A folding two-blade propeller is held between two identical plates on a drone's motor; eight rotors need 1,600 plates a year. The motor's top has a 10 mm pilot, 3 mm high, and four M3 threads on a 23 mm circle. Each blade turns 104 degrees either way on a pivot 30 mm from the shaft; its root is 28 mm wide, rounded about the pivot, with an eye 9 mm thick between nylon washers, 18 mm across and 1 mm thick. Through each eye runs a steel sleeve, 10 mm outside and 15 mm long, with an M5 bolt inside. At 5,500 rpm each blade pulls outward with 1.8 kN, and the motor drives with 2.4 N m.

The blades' pull should reach the plates through the stiff sleeves and not bend the bolts. Each plate therefore has a 10.05 mm seat, 2.2 mm deep, for each sleeve's end. Across the 11 mm between the plates, the 15 mm sleeve leaves 4 mm for both seats, so one may hold only 1.8 mm of it. Half of 1.8 kN there is 900 / (10 x 1.8) = 50 MPa, which 7075-T6 bears well.

The arms are 3.5 mm thick and 22 mm wide, wider than the washers. Through the seat about 48 mm² remains, at 19 MPa.

A central boss spaces the pair. It stands 9 mm high in all, so two plates boss to boss leave 11 mm for eye and washers. The sleeve is 0.4 mm shorter than the depth between its seats, so the M5 bolt can spring the plates onto the washers and set the friction.

The boss is 30 mm across. With the blade straight out, its root comes within 16 mm of the shaft, which leaves 1 mm. Folded by 104 degrees, the root's straight side comes within 30 x sin 76° - 14 = 15.1 mm. That leaves only 0.1 mm, so the boss is also the blade's stop.

Boss, seats and holes all face one way, so one milling set-up makes the plate from flat bar.

CAD program (build123d, mm):

```python
"""Hub plate."""

import math
from functools import cache
from build123d import *

CLEAR = {2.5: 2.9, 3: 3.4, 4: 4.5, 5: 5.5}  # clearance holes, ISO 273 medium
HUB_PCD = 23
BLADE_PIVOT_R = 30
BLADE_EYE_H = 9
BLADE_SLEEVE_D = 10
SLEEVE_SEAT = 2.2
HUB_T = 3.5
HUB_D = 30
HUB_W = 22
HUB_BORE = 10
WASHER_T = 1
HUB_H = HUB_T + WASHER_T + BLADE_EYE_H / 2
Z = Vector(0, 0, 1)
BASE = (Align.CENTER, Align.CENTER, Align.MIN)


def polar(r, angle, across=0):
    """The point r along the heading angle and across to its left."""
    c, s = math.cos(math.radians(angle)), math.sin(math.radians(angle))
    return r * c - across * s, r * s + across * c


def rod(at, along, d, length, mode=Mode.ADD):
    add(Solid.make_cylinder(d / 2, length, Plane(at, z_dir=along)), mode=mode)


def drill(at, along, d, depth):
    rod(at, along, d, depth, Mode.SUBTRACT)


HUB_HOLES = [polar(HUB_PCD / 2, a) for a in (45, 135, 225, 315)]


def hub_sketch():
    with BuildSketch() as hub:
        SlotCenterToCenter(2 * BLADE_PIVOT_R, HUB_W)
        Circle(HUB_D / 2)
        fillet([v for v in hub.vertices() if abs(v.X) < HUB_D / 2 and abs(v.Y) > 1], 8)
    return hub.sketch


@cache
def make_hub_plate():
    """Two of these, boss to boss, leave room for the blade roots and their washers."""
    with BuildPart() as hub:
        extrude(hub_sketch(), HUB_T)
        Cylinder(HUB_D / 2, HUB_H, align=BASE)
        for points, d in (([(0, 0)], HUB_BORE), (HUB_HOLES, CLEAR[3]), ([(-BLADE_PIVOT_R, 0), (BLADE_PIVOT_R, 0)], 5.1)):
            with Locations(*points):
                Hole(d / 2)
        for x in (-BLADE_PIVOT_R, BLADE_PIVOT_R):
            drill((x, 0, HUB_T), -Z, BLADE_SLEEVE_D + 0.05, SLEEVE_SEAT)
    return hub.part


result = make_hub_plate()
```
